Please design the middle section of a small servo's case. Sizes are in mm, x from the case's centre, z from its underside.
- Seams: cover at z 2.1, outline 40.4 × 20.5; top case at z 24. Four 2 mm screws pass at x ±17.7, y ±7.7.
- Motor, from below: can 15.5 × 18, x 10.6, front face z 21.6, front boss 4.8. Its pinion, 3.5 across, ends at z 24.65.
- Potentiometer, from below: x -9.8, seat z 20.1, pilot 6.0, shaft 3.0 rising; 2 mm lug screw at x -2.1.
- Pins, 1.5: x 1.6, foot z 19.9; x 10.6, foot z 26.4.
- First gear, 15.7 across, on the x 1.6 pin, z 22.8 to 23.8.
- Cupped gear on the other pin: bore 7.3, z 24.1 to 29.1.
- Output gear: bore 5.86, z 24.2 to 28.5, x -9.8; side load up to 105 N.
- Flat lead, 4.2 × 1.4, leaves at -x on the lower seam.
- Circuit board, soldered to the motor's rear: 17 wide, 0.8 thick, x -16.2 to 17, top z 3.6, corners cut away round the screw columns.

We make 200,000 a year, for splashy outdoor use.

Everything hangs on one level, so I put a 1 mm deck at z 21.6 to 22.6, with motor and potentiometer below and gears above. ABS, injection moulded, keeps the pin centres because it shrinks little.

The second pin stands over the motor pinion. A 6.8 mm hood bridges the pinion and carries a 3.3 mm nose for the pin; it fits inside the 7.3 mm cup and is open toward the first gear. Core and cavity meet under it, so no slide is needed.

A hollow post, 5.8 at its top, guides the output gear and lets the potentiometer's shaft through. At 105 N over 5.8 × 4.2 it sees about 4.3 MPa. Its foot flares to 6.7.

A curved wall and three ribs grip the motor 0.08 tight, over its last 4 mm only, because the pocket is drafted. Pin sockets are 1.48, with 0.65 of room below each pin for its length tolerance. The screw holes are cored from both ends, which halves the draft's widening. Half of the lead's nozzle is moulded on.

Plastic alone doesn't keep splashes off the board: both seams have 0.05 of play, and the lead's slot is open round the cores. So assembly lays a 0.5 mm bead of solvent-free polyurethane sealant along both seams, outside the screws, and round the lead, with a dab under each screw head to close the screw holes. On the upper seam the bead lies on the 0.65 mm step outside the lip; on the rim it would squeeze out toward the cupped gear, whose teeth pass 0.25 mm away. A repair that opens the case needs new sealant. Silicone won't do: its vapour fouls the motor's brushes in a closed case.

CAD program (build123d, mm):

```python
"""Middle case."""

from collections import namedtuple
from math import radians, tan
from build123d import *

CASE_L, CASE_W, CASE_R = 40.4, 20.5, 1.0  # at the lower seam
DRAFT = 0.5
WALL = 1.2
LOWER_SEAM, UPPER_SEAM = 2.1, 24.0
SEAM_INSET = (UPPER_SEAM - LOWER_SEAM) * tan(radians(DRAFT))
LIP_H, LIP_STEP, SEAM_PLAY = 0.7, 0.6, 0.05  # stepped joint, with sealant on the step outside the lip
RIM_Z = UPPER_SEAM + LIP_H + SEAM_PLAY
WAIST_Z = (LOWER_SEAM + RIM_Z) / 2  # the screw holes are cored from both ends
SCREW_X, SCREW_Y = 17.7, 7.7
SCREW_D = 2.0
SCREW_CLEAR_D = 2.2
SCREW_PILOT_D = 1.6
COLUMN_R = 2.05
LEAD_IN, INSIDE_R = 0.3, 0.35
BITE = 0.08  # across the wall and ribs that grip the motor
GATE_DIMPLE_D = 1.3
NOZZLE_X, NOZZLE_KNEE_X, NOZZLE_W, NOZZLE_TIP_W = -22.2, -21.2, 6.3, 5.5
NOZZLE_TOP = 4.9
NOZZLE_TIP_TOP = 4.2
CORE_D = 1.4  # one core of the ribbon
SLOT_W = 3 * CORE_D + 0.1
SLOT_H = CORE_D + 0.05
Mesh = namedtuple("Mesh", "module pinion wheel centres pressure_angle addendum shift backlash")
PIN_CENTRES = 9.0
MESH_4 = Mesh(0.7, 9, 23, 11.4, 25, 0.95, 0.3, 0.05)
OUTPUT_X = -9.8
CENTRE_X = OUTPUT_X + MESH_4.centres
MOTOR_X = CENTRE_X + PIN_CENTRES
PIN_D, CENTRE_PIN_L, OUTER_PIN_L = 1.5, 16.0, 10.0
CENTRE_PIN_TOP, OUTER_PIN_TOP, PIN_ROOM = 35.9, 36.4, 0.65  # pressed in to these heights; the room below takes ISO 8734's 0.5 on the length
PIN_SOCKET_D = PIN_D - 0.02
END_PLAY, FACE_GAP = 0.1, 0.3  # at each thrust face, and between wheels that pass over each other
GEAR_1_Z = 22.8
GEAR_1_FACE = 1.0
GEAR_2_Z = GEAR_1_Z + GEAR_1_FACE + FACE_GAP
CUP_DEPTH = 5.0
GEAR_1_GATE_R = 3.0
DECK_UNDER, DECK_Z, PIN_BOSS_D = 21.6, 22.6, 3.6
POST_D, POST_BORE_D, POST_TOP = 5.8, 3.2, 28.4  # the output gear runs on it, at 4 MPa in a stall
POST_FOOT_D, POST_FOOT_H = 6.7, 0.8
HOOD_D, HOOD_NOSE_D, HOOD_ROOF_Z, HOOD_CLEAR_R = 6.8, 3.3, 24.95, 8.2
HOOD_TOP = GEAR_2_Z + CUP_DEPTH - END_PLAY
RIB_T, DECK_RIB_H, POCKET_DEPTH, POCKET_X = 1.1, 1.3, 8.0, 6.5
MOTOR_D = 15.5
MOTOR_L = 18.0
PILOT_PLAY = 0.04
MOTOR_BOSS_D = 4.8
POT_W = 11.0
POT_H = 5.0
POT_Z = 20.1
POT_PILOT_D = 6.0
POT_LUG_X = 7.7
POT_LUG_T = 2.0
POT_LUG_Z = POT_Z - POT_H + POT_LUG_T
BOARD_X0 = -16.2
BOARD_T = 0.8
BOARD_Z = DECK_UNDER - MOTOR_L - BOARD_T  # the motor stands on it
UPWARD = (Align.CENTER, Align.CENTER, Align.MIN)
DOWNWARD = (Align.CENTER, Align.CENTER, Align.MAX)
SCREW_SPOTS = [(x, y) for x in (-SCREW_X, SCREW_X) for y in (-SCREW_Y, SCREW_Y)]


def level(z):
    return Plane.XY.offset(z)


def hanging(z):
    """A sketch plane for features that grow downward from z."""
    return Plane(origin=(0, 0, z), x_dir=(1, 0, 0), z_dir=(0, 0, -1))


def case_outline(inset):
    with BuildSketch() as outline:
        RectangleRounded(CASE_L - 2 * inset, CASE_W - 2 * inset, max(CASE_R - inset / 2, 0.5))
    return outline.sketch


def corners(radius):
    """Four corner blocks, each rounded about its case screw."""
    size = 10
    with BuildSketch() as blocks:
        with GridLocations(2 * (SCREW_X - radius) + size, 2 * (SCREW_Y - radius) + size, 2, 2):
            RectangleRounded(size, size, radius)
    return blocks.sketch


def drafted_pin(d, length):
    """The room of a core pin: d at its tip, widest at z = 0, with a lead-in there."""
    mouth = d / 2 + length * tan(radians(DRAFT))
    with BuildPart() as pin:
        with BuildSketch(Plane.XZ):
            Polygon((0, 0), (mouth + LEAD_IN / 2, 0), (mouth, LEAD_IN), (d / 2, length), (0, length), align=None)
        revolve(axis=Axis.Z)
    return pin.part


def plain_bore(d, length, both_ends=False):
    """A parallel bore with a lead-in at z = 0, or at both ends."""
    r, far = d / 2, [(d / 2, length - LEAD_IN), (d / 2 + LEAD_IN / 2, length)] if both_ends else [(d / 2, length)]
    with BuildPart() as bore:
        with BuildSketch(Plane.XZ):
            Polygon((0, 0), (r + LEAD_IN / 2, 0), (r, LEAD_IN), *far, (0, length), align=None)
        revolve(axis=Axis.Z)
    return bore.part


def nozzle(root_z, tip_z):
    """The half of the cable nozzle between the lower seam and these heights."""
    with BuildPart() as half:
        for x, width, z in ((-CASE_L / 2 + WALL / 3, NOZZLE_W, root_z), (NOZZLE_KNEE_X, NOZZLE_W, root_z), (NOZZLE_X, NOZZLE_TIP_W, tip_z)):
            lean = abs(z - LOWER_SEAM) * tan(radians(2))
            with BuildSketch(Plane.YZ.offset(x)) as section:
                Polygon((-width / 2, LOWER_SEAM), (width / 2, LOWER_SEAM), (width / 2 - lean, z), (lean - width / 2, z), align=None)
                fillet([v for v in section.vertices() if abs(v.Y - z) < 0.01], 0.2)
        loft(ruled=True)
    return half.part


def cable_slot():
    with BuildPart() as slot:
        with Locations((NOZZLE_X, 0, LOWER_SEAM)):
            Box(BOARD_X0 - NOZZLE_X, SLOT_W, SLOT_H, align=(Align.MIN, Align.CENTER, Align.MIN))
    return slot.part


def pinion_room():
    """The motor's pilot in the deck, and the room for its pinion under the hood."""
    r = (MOTOR_BOSS_D + PILOT_PLAY) / 2
    with BuildPart() as room:
        with BuildSketch(Plane.XZ.shift_origin((MOTOR_X, 0, 0))):
            Polygon((0, DECK_UNDER), (r + LEAD_IN, DECK_UNDER), (r, DECK_UNDER + LEAD_IN), (r, DECK_Z), (r - 0.15, HOOD_ROOF_Z), (0, HOOD_ROOF_Z), align=None)
        revolve(axis=Axis((MOTOR_X, 0, 0), (0, 0, 1)))
    return room.part


def motor_room():
    """The hollow under the deck, less screw columns, ribs, motor pocket and potentiometer seat."""
    pocket_r = (MOTOR_D - BITE) / 2
    pocket_z, ledge_z = DECK_UNDER - POCKET_DEPTH, BOARD_Z + BOARD_T + END_PLAY
    with BuildPart() as room:
        with BuildSketch(level(LOWER_SEAM)):
            add(case_outline(WALL))
        extrude(amount=DECK_UNDER - LOWER_SEAM, taper=DRAFT)
        fillet(room.edges().group_by(Axis.Z)[-1], INSIDE_R)
        with BuildSketch(hanging(DECK_UNDER)):
            add(corners(COLUMN_R + 0.15))
        extrude(amount=DECK_UNDER - LOWER_SEAM, taper=DRAFT, mode=Mode.SUBTRACT)
        # Three ribs and the pocket's wall grip the motor over its last 4 mm. The side ribs end as ledges for the board.
        with BuildSketch(hanging(DECK_UNDER)):
            with Locations(*[(x, side * (pocket_r + 1)) for x in (OUTPUT_X + POT_W / 2, MOTOR_X) for side in (-1, 1)]):
                Rectangle(RIB_T + 0.15, 2)
            with Locations((MOTOR_X + pocket_r + 1, 0)):
                Rectangle(2, RIB_T + 0.15)
        extrude(amount=DECK_UNDER - ledge_z, taper=DRAFT, mode=Mode.SUBTRACT)
        with BuildPart(mode=Mode.SUBTRACT):
            with Locations((MOTOR_X, 0, pocket_z)):
                Cone(pocket_r + RIB_T, pocket_r + RIB_T + POCKET_DEPTH * tan(radians(DRAFT)), POCKET_DEPTH, align=UPWARD)
            split(bisect_by=Plane.YZ.offset(POCKET_X - RIB_T / 2), keep=Keep.BOTTOM)
            with BuildSketch(hanging(DECK_UNDER)):
                with Locations((POCKET_X, 0)):
                    Rectangle(RIB_T + 0.1, CASE_W, align=(Align.MAX, Align.CENTER))
            extrude(amount=POCKET_DEPTH, taper=DRAFT)
            with Locations((CENTRE_X, 0, DECK_UNDER)):
                Cone(PIN_BOSS_D / 2, PIN_BOSS_D / 2 + 0.1, DECK_UNDER - (CENTRE_PIN_TOP - CENTRE_PIN_L - PIN_ROOM) + 0.9, align=DOWNWARD)
            with Locations((MOTOR_X, 0, pocket_z)):
                add(drafted_pin(2 * pocket_r, POCKET_DEPTH), mode=Mode.SUBTRACT)
        with Locations((OUTPUT_X, 0, POT_Z)):
            Cylinder(POT_PILOT_D / 2 + RIB_T, DECK_UNDER - POT_Z, align=UPWARD, mode=Mode.SUBTRACT)
            # Three ribs carry the push of a horn going on.
            Box(RIB_T, CASE_W, DECK_UNDER - POT_Z, align=UPWARD, mode=Mode.SUBTRACT)
            Box(CASE_W, RIB_T, DECK_UNDER - POT_Z, align=(Align.MAX, Align.CENTER, Align.MIN), mode=Mode.SUBTRACT)
        with Locations((OUTPUT_X + POT_LUG_X, 0, POT_LUG_Z)):
            Cone(SCREW_D, SCREW_D + 0.1, DECK_UNDER - POT_LUG_Z, align=UPWARD, mode=Mode.SUBTRACT)
    return room.part


def gear_well():
    """The hollow above the deck, less corner columns and ribs."""
    with BuildPart() as well:
        with BuildSketch(level(DECK_Z)):
            add(case_outline(SEAM_INSET + WALL + 0.3))
            add(corners(COLUMN_R), mode=Mode.SUBTRACT)
        extrude(amount=RIM_Z - DECK_Z)
        with Locations((OUTPUT_X, 0, DECK_Z)):
            Box(RIB_T, CASE_W, DECK_RIB_H, align=UPWARD, mode=Mode.SUBTRACT)
            Box(CASE_W, RIB_T, DECK_RIB_H, align=(Align.MAX, Align.CENTER, Align.MIN), mode=Mode.SUBTRACT)
    return well.part


def hood():
    """It bridges the motor pinion, carries the outer pin, and is open toward gear 1."""
    with BuildPart() as bridge:
        with Locations((MOTOR_X, 0, DECK_Z)):
            Cone(HOOD_D / 2, HOOD_D / 2 - 0.15, HOOD_ROOF_Z + WALL - DECK_Z, align=UPWARD)
        with Locations((CENTRE_X, 0, DECK_Z)):
            Cone(HOOD_CLEAR_R, HOOD_CLEAR_R + 0.15, HOOD_TOP - DECK_Z, align=UPWARD, mode=Mode.SUBTRACT)
        with Locations((MOTOR_X, 0, HOOD_ROOF_Z)):
            Cone(HOOD_NOSE_D / 2, HOOD_NOSE_D / 2 - 0.05, HOOD_TOP - HOOD_ROOF_Z, align=UPWARD)
    return bridge.part


with BuildPart() as case:
    with BuildSketch(level(LOWER_SEAM)):
        add(case_outline(0))
    extrude(amount=UPPER_SEAM - LOWER_SEAM, taper=DRAFT)
    with BuildSketch(level(UPPER_SEAM)):
        add(case_outline(SEAM_INSET + LIP_STEP + SEAM_PLAY))
    extrude(amount=RIM_Z - UPPER_SEAM)
    chamfer(case.edges().group_by(Axis.Z)[-1], 0.15)
    add(nozzle(NOZZLE_TOP, NOZZLE_TIP_TOP))
    add(gear_well(), mode=Mode.SUBTRACT)
    add(motor_room(), mode=Mode.SUBTRACT)
    add(cable_slot(), mode=Mode.SUBTRACT)
    add(hood())
    add(pinion_room(), mode=Mode.SUBTRACT)
    with BuildSketch(Plane.XZ.shift_origin((OUTPUT_X, 0, 0))):
        journal = [(POST_D / 2 + (POST_TOP + END_PLAY - z) * tan(radians(DRAFT)), z) for z in (DECK_Z + POST_FOOT_H, POST_TOP - LEAD_IN)]  # drafted like the gear's bore
        Polygon((0, DECK_Z), (POST_FOOT_D / 2, DECK_Z), *journal, (POST_D / 2 - LEAD_IN / 2, POST_TOP), (0, POST_TOP), align=None)
    revolve(axis=Axis((OUTPUT_X, 0, 0), (0, 0, 1)))
    with Locations((CENTRE_X, 0, DECK_Z - END_PLAY)):  # gear 1's thrust boss, with a shallow well round it under the gear's gates
        Cylinder(GEAR_1_GATE_R + GATE_DIMPLE_D / 2, END_PLAY, align=UPWARD, mode=Mode.SUBTRACT)
        Cylinder(PIN_BOSS_D / 2, GEAR_1_Z - DECK_Z, align=UPWARD)
    # Seats of the potentiometer and its screw
    with Locations((OUTPUT_X, 0, POT_Z)):
        add(plain_bore(POT_PILOT_D + PILOT_PLAY, DECK_UNDER - POT_Z), mode=Mode.SUBTRACT)
    with Locations((OUTPUT_X, 0, DECK_UNDER)):
        add(drafted_pin(POST_BORE_D, POST_TOP - DECK_UNDER), mode=Mode.SUBTRACT)
    with Locations((OUTPUT_X + POT_LUG_X, 0, POT_LUG_Z)):
        add(drafted_pin(SCREW_PILOT_D - 0.05, DECK_UNDER - POT_LUG_Z), mode=Mode.SUBTRACT)
    # Seats of the gear pins
    for x, mouth, foot in ((CENTRE_X, GEAR_1_Z - END_PLAY, CENTRE_PIN_TOP - CENTRE_PIN_L), (MOTOR_X, HOOD_TOP, OUTER_PIN_TOP - OUTER_PIN_L)):
        with Locations(Location((x, 0, mouth), (180, 0, 0))):
            add(plain_bore(PIN_SOCKET_D, mouth - foot + PIN_ROOM), mode=Mode.SUBTRACT)
    # Screw holes, cored from both ends
    with Locations(*[Location((x, y, z), (turn, 0, 0)) for x, y in SCREW_SPOTS for z, turn in ((LOWER_SEAM, 0), (RIM_Z, 180))]):
        add(drafted_pin(SCREW_CLEAR_D, RIM_Z - WAIST_Z), mode=Mode.SUBTRACT)

result = case.part
```
